Rain must stay out of the battery and electronics under a robot's front lid, a 3 mm aluminium plate 402 mm wide that runs from y -40 to 396 (from the robot's centre, with 8 and 16 mm corners). Below it lies a flat aluminium frame with openings at x ±178, y -18 to 124 and 148 to 366. Ten M5 screws hold the lid, at x ±193 for y -30, 175 and 383, at ±138 for y -30 and at ±104 for y 383; a washer 10 mm across and 2 mm thick at each screw sets the gap. A payload of 785 N stands on the lid near y 30. The lid comes off for service. 100 a year.

The seal has to fill a 2 mm gap without pushing a thin lid up between its screws. Soft closed-cell EPDM foam does that. At 3 mm thick it is squeezed by a third, and its adhesive back keeps it on the frame when the lid comes off.

The strip follows the lid's edge and is only 10 mm wide, because a wider one would push harder and bow the lid.

At each screw it widens to a 22 mm disc with a 10 mm hole. The washer fits in the hole, with 6 mm of foam on its inner side and at least 2.4 mm toward the lid's edge, where the disc is cut off. So water that comes down a screw's hole can't spread under the lid. The foam doesn't close the thread, which runs through an open nut in the frame: thread locker on the screw seals that, and has to be renewed each time the lid goes back on.

A 24 mm bar crosses from side to side at y 124 to 148, on the frame's bar between the openings. It gives the loaded lid a support there.

All of it is cut as one flat piece, so there are no joints to leak.

The part in build123d (millimetres):

```python
"""Lid gasket."""

from build123d import *

FOAM_T = 3
FOAM_W = 10
GASKET_STOP = (5.3, 10)
WINDOW_YS = [(-380, -174), (-18, 124), (148, 366)]  # the frame's openings, from y to y; the first lies under another lid
LID_X, LID_Y, LID_R = 201, 396, 16
FRONT_LID_START = -40
LID_INNER_R = 8
FRONT_LID_SCREWS = [(s * x, y) for x, y in ((193, -30), (138, -30), (193, 175), (193, 383), (104, 383)) for s in (-1, 1)]


def both_sides(points):
    """The points, then their mirror images about the second axis, on the way back."""
    return [*points, *[(-p[0], *p[1:]) for p in reversed(points)]]


def outline(points):
    """A sketch through the corners; a third number rounds that corner."""
    with BuildSketch() as sketch:
        with BuildLine():
            Polyline(*[p[:2] for p in points], close=True)
        make_face()
        for p in points:
            if len(p) > 2:
                fillet(sketch.vertices().sort_by_distance((p[0], p[1], 0))[0], p[2])
    return sketch.sketch


FRONT_LID = both_sides([(LID_X, FRONT_LID_START, LID_INNER_R), (LID_X, LID_Y, LID_R)])
corners = FRONT_LID
screws = FRONT_LID_SCREWS
bars = [(WINDOW_YS[1][1], WINDOW_YS[2][0])]

with BuildPart() as gasket:
    with BuildSketch():
        add(outline(corners))
        offset(amount=-FOAM_W, mode=Mode.SUBTRACT)
        with Locations(*screws):
            Circle(GASKET_STOP[1] / 2 + 2 * FOAM_T)
        for a, b in bars:
            with Locations((0, (a + b) / 2)):
                Rectangle(2 * LID_X, b - a)
        add(outline(corners), mode=Mode.INTERSECT)
    extrude(amount=FOAM_T)
    with Locations(*screws):
        Hole(GASKET_STOP[1] / 2)

result = gasket.part
```
